- Closes the middle bay of a kiosk's side wall. Outdoors, in showers, wiped clean; seen by customers between white neighbours.
- Datum: its lower front corner.
- Neighbouring skins leave a bay 486 wide, with even joints of 1.5 wanted. It runs from 0 up to 1,630, where a rubber flashing laps its top edge.
- M6 bosses, 8 high, stand on the frame at (31, 24), (451, 24), (31, 282), (451, 282), (15, 1,526) and (463, 1,526). Their screws have 18 mm heads.
- Two frame uprights, 40 wide, stand 8 behind it at 193 and 427, from 302 to 1,505 up.
- Loads: its own weight and people leaning.
- It must come off from outside, and cost little.
- 40 a year.

With six bosses in place the panel can be a flat sheet, 483 × 1,630, and needs no folds. DC01 at 1.5 mm with white powder is cheaper than stainless and matches its neighbours. It weighs 9.3 kg, which one person can lift away.

The six holes are 7 for M6 screws. The 0.5 of play all round lets the fitter even out the joints, and the 18 mm heads cover it.

The weak point is the 1,244 mm between the middle and upper screws. A flat sheet is limp over that height, so anyone leaning on its middle pushes it the 8 mm back onto the two uprights, which then carry the load. The front 173 mm has no upright behind it: there the 0.5 of play at each screw is enough to let a leaning hand bow the edge in some 25 mm. With two uprights alone the panel fails people who lean there, so the frame's designer is asked for a third like them, at 25 from the front edge: 40 wide, 8 behind the sheet, from 302 to 1,505 up. It backs the sheet from 5 to 45 and leaves 128 open before the next upright, less than the 194 between the other two. The panel needs no change for it, but no kiosk may go out until its frame has the third upright. It may drum when towed; a foam strip on the uprights would cure that.

The part in FreeCAD (millimetres):

```python
"""Left middle panel. x runs to the rear from the kiosk's front and y up from the ground, so the panel's lower front corner lies at (559, 510); its outer face is on z = 0."""

import FreeCAD as App
import Part
from FreeCAD import Vector

SKIRT = 510
BELT = 815
EAVE = 2140
SKIN = 1.5
TUBE = 40
FRAME_LOW = SKIRT + 4
BELT_RAIL, HEAD_RAIL = BELT - 3 - TUBE, 2015  # undersides
SIDE_DOOR = (559, 1042)
HEADER_SCREWS = [(y, HEAD_RAIL + 21) for y in (574, 1022)]
LEFT_SCREWS = HEADER_SCREWS + [(y, z) for y in (590, 1010) for z in (FRAME_LOW + 20, BELT_RAIL + 20)]

thickness = SKIN
holes = [(7, LEFT_SCREWS)]

piece = Part.makeBox(SIDE_DOOR[1] - SIDE_DOOR[0], EAVE - SKIRT, thickness, Vector(SIDE_DOOR[0], SKIRT, 0))
for diameter, points in holes:
    piece = piece.cut([Part.makeCylinder(diameter / 2, thickness + 2, Vector(x, y, -1)) for x, y in points])

result = piece
Part.show(result)
```
